- Guides the rod of a spring balancer on a robot arm; one bush sits at each end of an aluminium guide.
- Rod: 40 mm, hardened and chromed.
- Guide: 50 mm bores, 25 mm deep, with the bushes' middles 218 mm apart. Between them is a room filled with grease through a nipple. The guide's outer end is pressed into a steel head before the bushes go in, 96.09 mm in 96.
- Outside the outer bush is a rod wiper; inside the inner one are the balancer's springs, which need grease too.
- Load: about 600 N sideways on the outer bush, from the balancer's own weight (estimate): the rod's eye carries about 220 N far outside the bushes, and the spring plate and springs hang on the rod's other end.
- Motion: strokes of up to 290 mm, at up to 0.43 m/s.
- Needed: 400 a year.

The pressure is low: 600 N over 40 x 25 mm is 0.6 MPa. What matters is that the bush runs for years on a chromed rod with grease that is seldom renewed, so I choose phosphor bronze, turned from bar.

It fills its seat's 25 mm and has a wall of 5 mm. The outside is 50.08 mm, pressed into the 50 mm bore, so nothing else has to hold it. Pressing closes the bore by 0.05 to 0.06 mm, for the aluminium gives way too. I therefore turn it to 40.16, which leaves about 0.1 on the rod once it is in. Turned to the final size, it would be left with only about 0.05.

That holds for a seat of 50 mm. The steel head squeezes the guide's outer seat by about 0.06, to 49.94, and in such a seat the outer bush would keep only about 0.05 on the rod. I therefore ask the guide's designer to have that seat bored to 50 again once the guide is in its head, before the bush is pressed in. The bush is drawn for a seat of 50, so one piece then serves at both ends, with about 0.1 on the rod at each.

One groove, 3 mm wide and about 1 mm deep, is broached along the whole bore. It leads grease from the room between the bushes along the rod. At the inner end the surplus goes on to the springs, which want it.

The part in FreeCAD (millimetres):

```python
"""Rod bush."""

import FreeCAD as App
import Part
from FreeCAD import Vector

edge = 0.5
ROD_D = 40
BUSH_D = 50
BUSH_L = 25
ROD_BUSH = (BUSH_D + 0.08, ROD_D + 0.16)  # pressed into a seat of 50, its bore closes by 0.05 to 0.06
BUSH_GROOVE = (3, 1)  # leads the grease along the rod, and what is too much on to the springs


def spin(corners):
    """A section of corners (radius, height), revolved about Z."""
    points = [Vector(r, 0, z) for r, z in corners]
    section = Part.Face(Part.makePolygon(points + points[:1]))
    return section.revolve(Vector(0, 0, 0), Vector(0, 0, 1), 360)


outside, inside = ROD_BUSH[0] / 2, ROD_BUSH[1] / 2
bush = spin([
    (outside - edge, 0),
    (outside, edge),
    (outside, BUSH_L - edge),
    (outside - edge, BUSH_L),
    (inside + edge, BUSH_L),
    (inside, BUSH_L - edge),
    (inside, edge),
    (inside + edge, 0),
])

width, depth = BUSH_GROOVE
groove = Part.makeBox(ROD_D / 2 + depth, width, BUSH_L, Vector(0, -width / 2, 0))

result = bush.cut(groove).removeSplitter()
Part.show(result)
```
